A 450 mm tall injector slips over a fixed upright post, 10 mm across, and needs a second point of support well above its foot. This part gives it, about 139 mm above the surface on which the injector stands. It belongs to the injector's steel frame, whose flat side wall is 2 mm thick and stands 8 mm to the right of the post's axis; on the left, the plastic shell leaves 9 mm from that axis. A knock of 30 N at 440 mm height arrives here as about 100 N sideways. Staff lift the injector off and on by hand, without looking at the post. The post stands 160 mm high, and its last 3 mm taper to 7 mm across. It first passes a hole in the injector's foot, 26 mm long, which narrows upward from 10.8 to 10.2 mm. 3,000 a year.

About 100 N on a steel post calls for metal, but the shape is only a block with a hole. It is sawn from 6061-T6 flat bar, 16 x 20 mm in plan and 20 mm high, then drilled, countersunk and tapped, with no moulding tool to pay back.

The bore is 10.8 mm. Its 0.4 mm of play all round lets the injector slide freely on the post, and allows a lean of about 0.4 x 440 / 139 = 1.3 mm at the top before the post takes the knock. The walls beside the bore are 2.6 mm thick.

The bore's lower mouth has a chamfer of 1 mm at 45 degrees, without which the post could catch under the block. The play in the foot's hole lets the injector tilt until the post's tip arrives 2.1 mm off centre, but a plain bore would take it in only up to 5.4 - 3.5 = 1.9 mm. The chamfer takes the tip in up to 6.4 - 3.5 = 2.9 mm off centre and leaves 1.6 mm of wall at the edge.

Two M3 threads, 10 mm apart in height, take screws through the frame's wall. They lie 8.5 mm in front of the post's axis, which leaves 1.6 mm between thread and bore. A knock that pulls the block off the wall loads each screw with about 170 N, which an M3 thread in this alloy holds easily.

CAD program (build123d, mm):

```python
"""Post guide. x (to the right) and y (to the rear) start at the injector's needle, so the post's axis is at POST_AT; z starts at the surface on which the injector stands."""

import math
from build123d import *

FRAME_X = (-46, 22)
SPINE_T = 2
POST_AT = (-54, 16)
POST_D = 10
GUIDE_W = 16
GUIDE_Y = (4, 24)
GUIDE_Z = (129, 149)
WAYS = {"+x": (1, 0, 0), "-x": (-1, 0, 0), "+y": (0, 1, 0), "-y": (0, -1, 0), "+z": (0, 0, 1), "-z": (0, 0, -1)}


def inset(span, by):
    return (span[0] + by, span[1] - by)


def poly(*points, r=0):
    face = Face(Wire.make_polygon([Vector(*p) for p in points]))
    return face.fillet_2d(r, face.vertices()) if r else face


def rect(u, v, r=0):
    return poly((u[0], v[0]), (u[1], v[0]), (u[1], v[1]), (u[0], v[1]), r=r)


def disc(d, at=(0, 0)):
    return Face(Wire.make_circle(d / 2, Plane((*at, 0))))


def prism(axis, outline, start, end, draft=0):
    """An outline drawn across the axis (x: y, z; y: x, z; z: x, y), extruded from start to end and narrowing by the draft."""
    along = Vector(WAYS["+" + axis])
    plane = Plane(along * start, x_dir=(0, 1, 0) if axis == "x" else (1, 0, 0), z_dir=along * math.copysign(1, end - start))
    if plane.y_dir.dot(Vector(0, 1, 0) if axis == "z" else Vector(0, 0, 1)) < 0:
        outline = outline.mirror(Plane.XZ)
    outline = outline if outline.normal_at().Z > 0 else -outline
    rise = Vector(0, 0, abs(end - start))
    return plane.location * (Solid.extrude_taper(outline, rise, draft) if draft else Solid.extrude(outline, rise))


def pad(axis, outlines, start, end, draft=0, mode=Mode.ADD):
    add([prism(axis, o, start, end, draft) for o in (outlines if isinstance(outlines, list) else [outlines])], mode=mode)


def pocket(axis, outlines, start, end, draft=0):
    pad(axis, outlines, start, end, draft, Mode.SUBTRACT)


def spun(profile, at=(0, 0)):
    """A solid of revolution about z from (diameter, z) points."""
    section = Face(Wire.make_polygon([(d / 2, 0, z) for d, z in profile]))
    return Pos(*at) * Solid.revolve(section, 360, Axis.Z)


def fix(way, points):
    """Places of screws: the face under the head, with the shank pointing that way."""
    return [Plane(p, z_dir=-Vector(WAYS[way])).location for p in points]


def beyond(places, by, turned_round=False):
    """Places further down the screws' axes, here where the tapped holes start."""
    return [p * Pos(0, 0, -by) * Rot(180 * turned_round, 0, 0) for p in places]


def holes(places, d, start=-1, end=6):
    """Holes on the screws' axes, between two depths under their heads."""
    add([p * Pos(0, 0, -end) * Solid.make_cylinder(d / 2, end - start) for p in places], mode=Mode.SUBTRACT)


def drilled(place, d, depth):
    """A blind hole with the point of a 118 degree drill."""
    add(place * spun([(0, -depth - 0.3 * d), (d, -depth), (d, 0), (0, 0)]), mode=Mode.SUBTRACT)


SIDE_X = FRAME_X[0]
GUIDE_SCREWS = fix("-x", [(SIDE_X + SPINE_T, GUIDE_Y[0] + 3.5, z) for z in inset(GUIDE_Z, 5)])
GUIDE_BORE, GUIDE_TAP = POST_D + 0.8, 7.5
GUIDE_MOUTH = GUIDE_BORE + 2  # across the 1 mm chamfer at the bore's lower end

with BuildPart() as guide:
    pad("z", rect((SIDE_X - GUIDE_W, SIDE_X), GUIDE_Y), *GUIDE_Z)
    pocket("z", disc(GUIDE_BORE, POST_AT), *GUIDE_Z)
    add(spun([(0, GUIDE_Z[0]), (GUIDE_MOUTH, GUIDE_Z[0]), (0, GUIDE_Z[0] + GUIDE_MOUTH / 2)], POST_AT), mode=Mode.SUBTRACT)  # a 90 degree countersink leads the post's tip in
    holes(GUIDE_SCREWS, 3, 0, SPINE_T + GUIDE_TAP)
    for screw in beyond(GUIDE_SCREWS, SPINE_T):
        drilled(screw, 2.5, GUIDE_TAP + 2.5)

result = guide.part
```
